The front end of a small air piston is closed by a separate disc, which keeps a ring magnet in place and takes the landing at the end of the outward stroke.

1. The rod is 14.03 mm where the disc sits, and steps up to 20 mm in front of it.
2. Behind the disc the piston ends in a 19.9 mm spigot with a 0.4 mm chamfer. The magnet, 30 mm outside and 20 mm inside, lies round that spigot with 0.2 mm to spare lengthways.
3. From the spigot's end to the rod's step there are 4 mm.
4. In front, the disc lands on a soft ring, 29.4 mm outside and 21 mm inside, with up to 2.5 kN.
5. The cylinder's bore is 32 mm, and the disc must never touch it.
6. Switches outside the cylinder sense the magnet.

1,500 are needed a year.

The disc is a plain washer with a real load on it. I turn it from 6061 bar and part it off. Steel would be stronger, but it would draw the magnet's field away from the switches.

It fills the 4 mm between spigot and step, so the rod's step clamps it. On landing, the soft ring presses outside the spigot, on average 3.2 mm beyond its chamfered edge. Seen as a short beam round that edge, this gives 2,500 x 3.2 / (60 x 4² / 6) = 50 MPa, well within 6061-T6.

The outside is 30 mm: it covers both the magnet and the soft ring, and stays 1 mm clear of the bore all round. The hole is 14.1 mm, an easy slide on the rod, because the disc needs no centring finer than that. Its front edge has a 0.4 mm chamfer that clears the corner of the rod's step.

CAD program (build123d, mm):

```python
"""Piston disc."""

from build123d import *

def section(origin, *rows):
    """Rows (diameter, station, edge) as seen from a piece's own origin."""
    return [(d, round(x - origin, 3), edge[0] if edge else 0) for d, x, *edge in rows]


PISTON_LENGTH = 26
PISTON_BORE = 14
RING_MAGNET = (20, 30, 16.8, 22)  # inside, outside, and its seat from, to
DISC_OUT = section(RING_MAGNET[3], (RING_MAGNET[1], RING_MAGNET[3], 0.3), (RING_MAGNET[1], PISTON_LENGTH, 0.3))
DISC_IN = section(RING_MAGNET[3], (PISTON_BORE + 0.1, RING_MAGNET[3], 0.3), (PISTON_BORE + 0.1, PISTON_LENGTH, 0.4))


def half_section(outside, inside=None):
    """The sketch of a turned piece, with its chamfers and radii."""
    rows = outside + (inside[::-1] if inside else [(0, outside[-1][1], 0), (0, outside[0][1], 0)])
    with BuildSketch(Plane.XZ) as sketch:
        Polygon(*[(d / 2, z) for d, z, _ in rows], align=None)
        for d, z, edge in rows:
            if edge:
                corner = sketch.vertices().sort_by_distance((d / 2, z, 0))[0]
                chamfer(corner, edge) if edge > 0 else fillet(corner, -edge)
    return sketch.sketch


with BuildPart() as disc:
    revolve(half_section(DISC_OUT, DISC_IN), Axis.Z)

result = disc.part
```
